This is the hand grip for the handlebar of a small scooter robot. Nobody rides it; the crew hold the bar to carry and steady the machine, so one grip may take about 60 N.

Measure from the middle of the bar. The bar is a plain 22 mm tube that ends at 153 mm. An end plug with a head 21.3 mm in diameter sticks out a further 2 mm. Inboard, a sleeve of 26.9 mm diameter ends at 46 mm. The grip must stay put without tools or adhesive and should cover the bar's end edge. It is used dry, with bare or gloved hands. Two are needed a year.

For two pieces I turn foam rather than mould it. The bore is 19 mm on a 22 mm bar, so the foam stretches by about 16%. That holds it when someone steadies the machine with a pull along the bar. The stretch falls from 16% at the bore to 6% at the outside, about 10% on average, and the wall thins to 6 mm. A firm foam of 1 MPa then presses on the bar with 0.10 x 6 / 11 = 0.055 MPa, or 400 N over the 105 mm that it covers; at a friction of 0.5 that holds about 200 N, against 60 N. A foam half as stiff still holds 100 N, but one a third as stiff only just holds. A bore of 21.5 mm would slide on more easily, but it stretches even the firm foam by only 2%: 0.023 x 5.25 / 11 = 0.011 MPa, or 80 N, which holds 40 N at most.

So tight a grip won't go on dry. The end plug goes in first; then I wet the bore with isopropyl alcohol, slide the grip on over the plug and set its end flush. It holds only once the alcohol has dried, so the bar is left alone until the next day.

The room from sleeve to plug face is 109 mm. I make the grip 107 mm long, so its end lies flush with the plug's face and 2 mm stay free at the sleeve. The foam closes on the plug's 21.3 mm head as well.

A collar of 35 mm at each end keeps the hand from sliding off. Between the collars there are 93 mm, enough for a palm. The body is 32 mm beside them and swells to nearly 34 in the middle. The thinnest wall is 6.5 mm. These are the sizes off the bar; on it, the outside diameters grow by about 2 mm. All outer corners are rounded.

The model, in CadQuery:

```python
"""Grip. Its axis is z; z = 0 is the outer end, 155 mm from the middle of the bar, and z runs inboard."""

import cadquery as cq

GRIP_L = 107
GRIP_D = 32
GRIP_BORE = 19                              # before it is stretched onto the 22 mm bar, which is what holds the grip
GRIP_RING_D = 35
GRIP_RING_L = 7


def half_section(points):
    """The section of a turned piece from (r, z) corners; a third number chamfers the corner, or rounds it if negative."""
    corners = [p[:2] for p in points]
    section = cq.Sketch().polygon(corners + corners[:1])
    for r, z, edge in (p for p in points if len(p) == 3):
        section.reset().vertices(cq.selectors.NearestToPointSelector((r, z, 0)))
        section.chamfer(edge) if edge > 0 else section.fillet(-edge)
    return section.reset()


GRIP = [(GRIP_BORE / 2, 0), (GRIP_RING_D / 2, 0, -2.5), (GRIP_RING_D / 2, GRIP_RING_L, -8), (GRIP_D / 2, 2 * GRIP_RING_L, -8), (GRIP_D / 2 + 1, GRIP_L / 2, -400),
        (GRIP_D / 2, GRIP_L - 2 * GRIP_RING_L, -8), (GRIP_RING_D / 2, GRIP_L - GRIP_RING_L, -8), (GRIP_RING_D / 2, GRIP_L, -2.5), (GRIP_BORE / 2, GRIP_L)]


def make_grip():
    return cq.Workplane("XZ").placeSketch(half_section(GRIP)).revolve(360, (0, 0, 0), (0, 1, 0))


result = make_grip()
```
